A barbecue cart needs its front leg at the wheeled end, 50,000 a year, for use outdoors. Heights are from the ground. On the leg's inboard face, along a line 10 mm behind its front face, M5 screws with 9.5 mm heads hold a low shelf's lip at 158 mm and a side shelf's flange at 704 and 768 mm; the side shelf's underside is at 809 mm. On the front face, along a line 10 mm from the inboard face, an M6 bolt at 80 mm carries a 160 mm wheel. The bolt's 10 mm sleeve reaches 19 mm behind the front face, and the wheel's middle is 30 mm ahead of that face. The wheel brings up to 150 N, and the side shelf a bending moment of up to 6.4 Nm.

The screw lines and the sleeve's depth suit a stock square tube, 20 mm with 1 mm walls, in mild steel S235. It is sawn, drilled in a jig and powder-coated.

Clamping across a hollow tube would crush it, so each fastener clamps one wall. For the M5 screws the outboard wall has 10 mm holes that pass the heads, and the inboard wall has 5.5 mm holes that they bear on. For the wheel, the front wall has a 10.4 mm hole for the sleeve, which bears on the rear wall round a 6.6 mm hole. No thread is cut in the thin wall.

The wheel's middle is 40 mm ahead of the tube's axis, so it bends the leg with 150 x 40 = 6.0 Nm. At that drilled section the modulus is about 260 mm³, which gives 23 MPa. The shelf's 6.4 Nm gives about 24 MPa at its holes.

The tube runs from 65 to 807 mm. It ends 15 mm below the axle, clear of the ground, and 2 mm under the shelf.

The model, in FreeCAD:

```python
"""Front left leg. sx is -1 on the left, sy at the front."""

import FreeCAD as App
import Part
from FreeCAD import Vector

LEG = 20
LEG_WALL = 1
LEG_TOP = 807
UPPER_BOLT = 768
LOWER_BOLT = 704
RAIL_BOLTS = (697, 753)
TRAY_BOLT = 158
WHEEL_D = 160
M5 = 5.5
M6 = 6.6
ACCESS = 10
FOOT_H = 3
SLEEVE_D = 10
LEG_FROM = {-1: 65, 1: FOOT_H}  # the left legs end under the axles


def leg_holes(sx, sy):
    """(way, height, near and far diameter). Screw heads and the wheel's sleeve pass the near wall and bear on the far one, so that no tube is crushed."""
    holes = [((sx, 0), z, ACCESS, M5) for z in (TRAY_BOLT, LOWER_BOLT, UPPER_BOLT)]
    holes += [((0, -1), z, ACCESS, M5) for z in RAIL_BOLTS] * (sy > 0)
    return holes + [((0, sy), WHEEL_D / 2, SLEEVE_D + 0.4, M6)] * (sx < 0)


def square_bar(width, radius, z, length):
    bar = Part.makeBox(width, width, length, Vector(-width / 2, -width / 2, z))
    upright = [e for e in bar.Edges if abs(e.tangentAt(e.FirstParameter).z) > 0.9]
    return bar.makeFillet(radius, upright)


sx = -1
sy = -1

length = LEG_TOP - LEG_FROM[sx]
bore = square_bar(LEG - 2 * LEG_WALL, LEG_WALL, LEG_FROM[sx], length)
leg = square_bar(LEG, 2 * LEG_WALL, LEG_FROM[sx], length).cut(bore)

for (x, y), z, near, far in leg_holes(sx, sy):
    start = Vector(x * LEG / 2, y * LEG / 2, z)
    inward = Vector(-x, -y, 0)
    leg = leg.cut(Part.makeCylinder(near / 2, LEG / 2, start, inward))
    leg = leg.cut(Part.makeCylinder(far / 2, LEG, start, inward))

result = leg
Part.show(result)
```
